Thin braces join the four arms of a small research multirotor into a square. We need the fitting that fixes a brace's end to an arm's side: eight a year, two on each arm, one per side.

Measure from the point where the axes of brace and arm meet.

- Arm: aluminium tube, 8 mm wide and 12 mm high, with flat sides. A level 2.1 mm hole crosses it 3 mm outboard.
- Brace: aluminium tube, 5 mm outside, in the arm's mid-plane. It leaves at 45 degrees to the arm, back towards the hub, and its end lies 10.8 mm from the datum.
- The fitting on the opposite side shares the arm's hole.
- Motor leads pass 1.5 mm above the arm's top.
- Someone may lift the 1 kg craft by the middle of one brace: 10 N, shared by its two ends.
- A damaged brace must come off with hand tools.

Left and right sides need opposite angles. I make the fitting symmetrical about the arm's mid-plane, so that turning it over gives the other hand and one shape serves all eight places. It is printed in PA12 powder, which forms the 45 degree socket without a special set-up.

A pad 2.2 mm thick and 17 mm long lies on the arm's side. Lips reach 1.2 mm over the arm's top and bottom edges. They carry the lifting load and stop the fitting turning about its bolt. The bolt's pull holds the pad flat on the arm's side, which stops it rolling about the arm, so a single M2 bolt through both fittings and the arm is enough. The lips stand 1.35 mm over the arm, just under the leads.

The brace is bonded in a 5.3 mm blind bore, about 10.7 mm deep on the tube, with a 1.3 mm wall round it. The 2.3 mm bolt hole lies outboard of this socket, which leaves room for a 5 mm washer.

The part in build123d (millimetres):

```python
"""Brace end. Bonded on a brace, it lies against the arm's +y side, between two lips; the origin is where the brace's axis meets the arm's."""

from build123d import *

ARM_W = 8
ARM_H = 12
BRACE_D = 5
BOLT_D = 2
PRINT_PLAY = 0.3  # across a printed bore
KNOT_BACK, KNOT_NOSE, KNOT_PAD, KNOT_LIP, KNOT_WALL = 10, 7, 2.2, 1.2, 1.3  # brace end
KNOT_FROM, KNOT_TO, KNOT_BOLT_X = 10.5, 21.5, 3
LEAD_IN = 0.3
LOW = (Align.CENTER, Align.CENTER, Align.MIN)

bore, side, gap = BRACE_D + PRINT_PLAY, ARM_W / 2, (ARM_H + PRINT_PLAY) / 2
along = Rot(0, 0, 135) * Plane.YZ.location
with BuildPart() as end:
    with Locations(along):
        Cylinder(bore / 2 + KNOT_WALL, KNOT_TO, align=LOW)
    split(bisect_by=Plane.XZ.offset(-side), keep=Keep.BOTTOM)
    with BuildSketch(Plane.YZ.offset(-KNOT_BACK)):
        half = [(side + KNOT_PAD, gap + KNOT_LIP - LEAD_IN), (side + KNOT_PAD - LEAD_IN, gap + KNOT_LIP), (side - KNOT_LIP, gap + KNOT_LIP),
                (side - KNOT_LIP, gap + LEAD_IN), (side - KNOT_LIP + LEAD_IN, gap), (side, gap)]
        Polygon(*half, *[(y, -z) for y, z in reversed(half)], align=None)
    extrude(amount=KNOT_BACK + KNOT_NOSE)
    with Locations(along * Pos(0, 0, KNOT_TO)):
        CounterSinkHole(bore / 2, bore / 2 + LEAD_IN, KNOT_TO - KNOT_FROM, 90)
    with Locations(Plane.XZ), Locations((KNOT_BOLT_X, 0)):
        Hole((BOLT_D + PRINT_PLAY) / 2)

result = end.part
```
